Two of these hold up a small equipment board, 190 mm deep and 9 mm thick, on a laboratory bench. Datum: the rail's rear end at bench level; y runs to the rear, so positions along the rail are negative, in mm.

- The board's underside lies 24 above the bench, to clear motors that hang beneath it.
- Wood screws of 3 × 20 come down through the board at y -84 and -178, on the rail's centre line.
- Five leads, four of 1.3 and one of 2, cross the rail at y -100, about 12 above the bench.
- At the right-hand end, 26 is free between a motor and the board's edge.
- The two carry under 1 kg together, on a bench that may be wet.
- 10 a year, the same piece for left and right.

Planed pine batten is straight, takes wood screws well and only has to be sawn to length, drilled and varnished. At under 5 N a rail, strength doesn't matter; height and screw hold do.

The section is 24 mm high, which sets the board's level directly, and 18 mm wide. That leaves 8 mm of wood on each side of a pilot hole and stays inside the 26 mm beside the motor. The length of 190 mm supports the board over its whole depth.

A 20 mm screw reaches 11 mm below the 9 mm board, so the 2 mm pilot holes are 14 mm deep. The leads share one 10 mm cross hole at mid-height, 10 mm from the nearest pilot hole. Both rails are drilled in the same jig and are interchangeable, although only the left one has leads to pass.

Bare pine doesn't suit a wet bench: it soaks up water, fastest through the sawn ends, and swells, by up to about 1 mm in the 24 mm height, which lifts the board out of level. So after drilling, each rail gets two coats of waterproof varnish all over, ends and cross hole included, and dries before it is screwed on.

The model, in build123d:

```python
"""Rail."""

from build123d import *

DECK_L, DECK_T = 394, 9
DECK_W, DECK_Z = 190, 33  # the board's depth, and its top above the bench
RAIL_T, RAIL_H, RAIL_HOLE_D, RAIL_HOLE_Y = 18, DECK_Z - DECK_T, 10, -100
RAIL_X = (29, DECK_L - RAIL_T / 2)  # middles of the left and right rails, from the board's left end
WOOD_PILOT = 2
RAIL_PILOT_L = 14
RAIL_SCREWS = [(x, y) for x in RAIL_X for y in (-84, 12 - DECK_W)]
DOWN = (Align.CENTER, Align.CENTER, Align.MAX)

with BuildPart() as rail:  # pine; after drilling, two coats of waterproof varnish all over
    Box(RAIL_T, DECK_W, RAIL_H, align=(Align.CENTER, Align.MAX, Align.MIN))
    with Locations(*[(0, y, RAIL_H) for _, y in RAIL_SCREWS[:2]]):
        Cylinder(WOOD_PILOT / 2, RAIL_PILOT_L, align=DOWN, mode=Mode.SUBTRACT)
    with Locations(Plane.YZ):
        with Locations((RAIL_HOLE_Y, RAIL_H / 2)):
            Hole(RAIL_HOLE_D / 2)

result = rail.part
```
